Push rods tilt a robot's foot. Each rod's ball joint is bolted to a short stub on the side of a post behind the ankle; this is that stub.

Datum: the post's side face, on the pivot axis; distances outward, mm.
- The post is 34 wide and 32 thick, with a 16 mm bore right through. There is a stub on each side. M3 threads lie at ±11.5 along the foot and ±6.5 in height.
- The ball's centre must be 15 out. Its neck ends 6.5 nearer the post and rests on a hardened washer, 12 in diameter and 1.5 thick. An M6 × 25 screw passes through the 13 mm long ball.
- The rod pulls and pushes with up to 1,200 N, square to the axis, at every step.
- The rod's eye, 22 across, needs room to tilt.

Yearly need: 120.

The ball's place fixes the stub's height: 15 − 6.5 − 1.5 = 7 mm out of the post. It tapers from 17 mm at the foot to the washer's 12 mm, which leaves the tilting rod eye free.

The rod's side load shouldn't hang on four M3 screws. A spigot of 15.94 mm, 6 mm deep in the post's bore, takes it, and two stubs fit in the 32 mm of bore. The flange, 33 mm across and 4 mm thick, stays inside the post's width and has to take the tipping moment with the screws.

That moment sets the flange's thickness. It is 1,200 × 15 = 18,000 N·mm. Tipping about the stub's lower edge, it pulls the upper two screws with about 590 N each, 4.7 mm from the stub's root. In a flange 2 mm thick, a strip 10 mm wide, held at both ends, would bend with 590 × 2.35/6.67 = 208 MPa, and 7075 endures only about 160. At 4 mm it bends with 590 × 2.35/26.7 = 52 MPa. The screws' heads end 7 mm out, level with the stub, and still clear the rod's eye.

The thread runs right through, 13 mm in all, and the M6 uses 10.5 of them. At the narrow end, round the thread, bending is 1,200 × 8/159 = 60 MPa. That reverses with each step, so I choose 7075 over a softer alloy.

Everything but the four holes is round, so it is turned and tapped, then drilled.

The part in OpenSCAD (millimetres):

```openscad
// Rod pivot.

$fn = 96;

SLIP = 0.06;  // play of pilots and of drives in their sleeves, on the diameter
LEAD = 0.5;  // lead-in chamfers
CLEAR_M3 = 3.4;
BALL_L = 13;
WASHER = [6.1, 12, 1.5];  // hardened, between a ball's neck and the aluminium
BALL_OUT = WASHER[2] + BALL_L / 2;
CALF_OUT = 39;
POST_HALF = 16;
PIVOT_SCREWS = [for (x = [-11.5, 11.5], z = [-6.5, 6.5]) [x, z]];
eps = 0.01;

// Revolves a section of [diameter, z] about the z axis.
module turned(corners) {
    rotate_extrude()
        polygon([for (c = corners) [c[0] / 2, c[1]]]);
}

// Through holes in a plate that stands on z = 0.
module holes(places, d, depth) {
    for (p = places)
        translate([p[0], p[1], -eps])
            cylinder(d = d, h = depth + 2 * eps);
}

module rod_pivot() {
    reach = CALF_OUT - 2 * BALL_OUT - POST_HALF;
    difference() {
        turned([
            [6, -6], [15, -6], [16 - SLIP, LEAD - 6], [16 - SLIP, 0],
            [33, 0], [33, 4], [17, 4], [WASHER[1], reach], [6, reach]
        ]);
        holes(PIVOT_SCREWS, CLEAR_M3, 4);
    }
}

rod_pivot();
```
